This is the load surface of a 1.5 t platform truck, whose load stands on a 1,100 x 1,100 mm pallet; it lies on a frame of 50 mm square tubes, 1,220 x 2,000 mm outside. From the frame's centre, with y toward the rear, lengthwise tubes run at x = ±390 and ±585 and cross tubes at y = ±975, and between the inner tubes also at −665, −75, 250 and 620, while 50 mm square post sockets rise through the surface at (±585, 975). A flush hatch of 780 x 580 mm with 6 mm corners, centred at (0, −370), must rest on the same tubes, and screws with 22 mm washers pass down at x = ±450 and ±585, y = ±65; 30 are made a year for indoor use.

One S235 plate, 1,220 x 2,000 x 5 mm, is laser cut and stitch welded to the tubes. At this volume the laser gives every opening in one cut without a tool.

The widest strip between cross tubes is 320 mm. The pallet presses with 14.7 kN / 1.21 m² = 0.012 MPa, which bends a 5 mm strip to about 37 MPa and lets it sag 0.8 mm, even if it only rests on its edges. A load on one small spot would be worse, so the pallet matters.

The hatch opening is 786 x 591 mm, with a gap of 3 mm at the sides and rear and 8 mm in front. Its edges run along the tubes, so deck and hatch each overlap them by at least 20 mm.

The rear corners are notched to clear the sockets by 0.5 mm. Eight 25 mm holes pass the screws' washers. Sharp, as the laser leaves them, the upper edges would cut the hands and straps that meet them, so all of them are broken by 0.4 mm before the deck is welded on.

The part in CadQuery (millimetres):

```python
"""Deck."""

import cadquery as cq

DECK_W, DECK_L, DECK_T = 1220, 2000, 5
TUBE = 50
RAIL_X, END_Y = (DECK_W - TUBE) / 2, (DECK_L - TUBE) / 2
HATCH_W, HATCH_GAP, HATCH_FRONT_GAP, HATCH_R = 780, 3, 8, 6
HATCH_L, HATCH_Y = 580, -370  # the hatch's length, and its centre along the frame
MOUNT_XS, MOUNT_Y, ACCESS_D = (450, RAIL_X), 65, 25  # the screws that pass down through the deck, and the holes for their washers
SOCKET_WALL = 4.5
EDGE_BREAK = 0.4  # on the upper edges, which hands and straps meet
BOTH = (1, -1)
MOUNT_BOLTS = [(s * x, t * MOUNT_Y) for s in BOTH for x in MOUNT_XS for t in BOTH]

hatch_opening = (
    cq.Workplane("XY")
    .center(0, HATCH_Y + (HATCH_GAP - HATCH_FRONT_GAP) / 2)
    .rect(HATCH_W + 2 * HATCH_GAP, HATCH_L + HATCH_GAP + HATCH_FRONT_GAP)
    .extrude(DECK_T)
    .edges("|Z")
    .fillet(HATCH_R + HATCH_GAP)
)

deck = (
    cq.Workplane("XY")
    .rect(DECK_W, DECK_L)
    .extrude(DECK_T)
    .edges("|Z")
    .fillet(2 * SOCKET_WALL)
    .pushPoints([(s * (RAIL_X + 2), END_Y + 2) for s in BOTH])
    .rect(TUBE + 5, TUBE + 5)
    .cutBlind(DECK_T)
    .cut(hatch_opening)
    .pushPoints(MOUNT_BOLTS)
    .circle(ACCESS_D / 2)
    .cutBlind(DECK_T)
    .faces(">Z")
    .edges()
    .chamfer(EDGE_BREAK)
)

result = deck
```
